This part joins a mower's plastic drive wheel to its gearbox shaft. Take the shaft's end as zero, outboard positive.

- Shaft: steel hexagon, 10 mm across flats, from −20.5 to 0, with an M5 thread in its end. Inboard of it the shaft is 12 mm round.
- Wheel: polypropylene, with a hexagonal bore from −18.5 to +3.3. It is 16.94 mm across flats at the inboard end and narrows outboard by 1° a side.
- An M5 screw with a locking patch and a 20 x 1.2 mm washer holds all from outside.
- The gearbox's seal housing ends at −22; don't touch it.

Peak torque is 4.5 N m, in both directions, and the wheel carries 30 N. The screw must stay tight for years although the wheel's plastic creeps. Expect mud and wet grass. We need 40,000 a year.

Creep decides the layout: the screw must clamp metal only. The hub therefore has a floor, 3.5 mm thick, that the screw draws against the shaft's end. Its outer face stands at +3.5, which is 0.2 mm beyond the wheel, so the washer lands on metal.

The wheel is pressed on the outside hexagon, 17 mm across flats with the bore's 1° taper and 0.06 mm tight. A round flange, 25 mm across and 2 mm thick, stops it inboard and ends 1.5 mm before the seal housing. Between flange and washer the wheel can't wander.

Die-cast A380 gives both hexagons without machining. The inner one is 10.05 mm at the floor and opens by 0.6° a side toward its mouth, so it leaves the core and still fits closely at the shaft's end. A wide bevel at the mouth guides the shaft in.

The model, in build123d:

```python
"""Wheel hub."""

import math
from functools import cache
from build123d import *

CUT = Mode.SUBTRACT
DRAFT = 1


def polar(radius, count, start=0, centre=(0, 0)):
    turns = [math.radians(start + 360 * k / count) for k in range(count)]
    return [(centre[0] + radius * math.cos(a), centre[1] + radius * math.sin(a)) for a in turns]


def lean(height, angle=DRAFT):
    return abs(height) * math.tan(math.radians(angle))


def outline(points, radius=0):
    """A flat polygon; radius rounds all its corners, or each by its own."""
    face = Face(Wire.make_polygon([(x, y, 0) for x, y in points]))
    for point, r in zip(points, radius if isinstance(radius, (list, tuple)) else [radius] * len(points)):
        if r:
            face = face.fillet_2d(r, [face.vertices().sort_by_distance((*point, 0))[0]])
    return face if face.normal_at().Z > 0 else -face


def hexagon(across_flats, x=0, y=0):
    return outline(polar(across_flats / math.sqrt(3), 6, 0, (x, y)))


def pins(places, d, z0, z1, draft=DRAFT, plane=Plane.XY):
    """Round posts or holes, d across at z0, narrowing toward z1 by the draft."""
    way, high, tip = plane.z_dir * (1 if z1 > z0 else -1), abs(z1 - z0), d / 2 - lean(z1 - z0, draft)
    feet = [Plane(plane.from_local_coords((x, y, z0)), x_dir=plane.x_dir, z_dir=way) for x, y, *_ in places]
    return [Solid.make_cone(d / 2, tip, high, foot) if draft else Solid.make_cylinder(d / 2, high, foot) for foot in feet]


HUB_Z = (-34, -12.2)
SHAFT_HEX = 10
SHAFT_END = -15.5
DRIVE_HEX, DRIVE_Z, DRIVE_FLANGE = 17, (-36, -12), 25  # the metal hub stands 0.2 proud, so that the wheel screw clamps no plastic


def tapered_hexagon(flats, z0, z1, draft=DRAFT):
    return Solid.make_loft([Pos(0, 0, z) * hexagon(flats - 2 * lean(z - z0, draft)).outer_wire() for z in (z0, z1)], ruled=True)


@cache
def make_wheel_hub():
    """Screwed against the end of the gearbox's shaft; the wheel is pressed on its taper, between its flange and the washer.

    Z runs outboard from the wheel's outer face, so the shaft's end, the brief's zero, is at z = -15.5.
    """
    (z0, z1), seat = DRIVE_Z, HUB_Z[0]
    with BuildPart() as hub:
        add(pins([(0, 0)], DRIVE_FLANGE, z0, seat, 3) + [tapered_hexagon(DRIVE_HEX, seat, z1)])
        add([tapered_hexagon(SHAFT_HEX + 0.05, SHAFT_END, z0, -0.6), *pins([(0, 0)], 5.7, SHAFT_END, z1, 2), *pins([(0, 0)], 13, z0, z0 + 1.4, 45)], mode=CUT)
    return hub.part


result = make_wheel_hub()
```
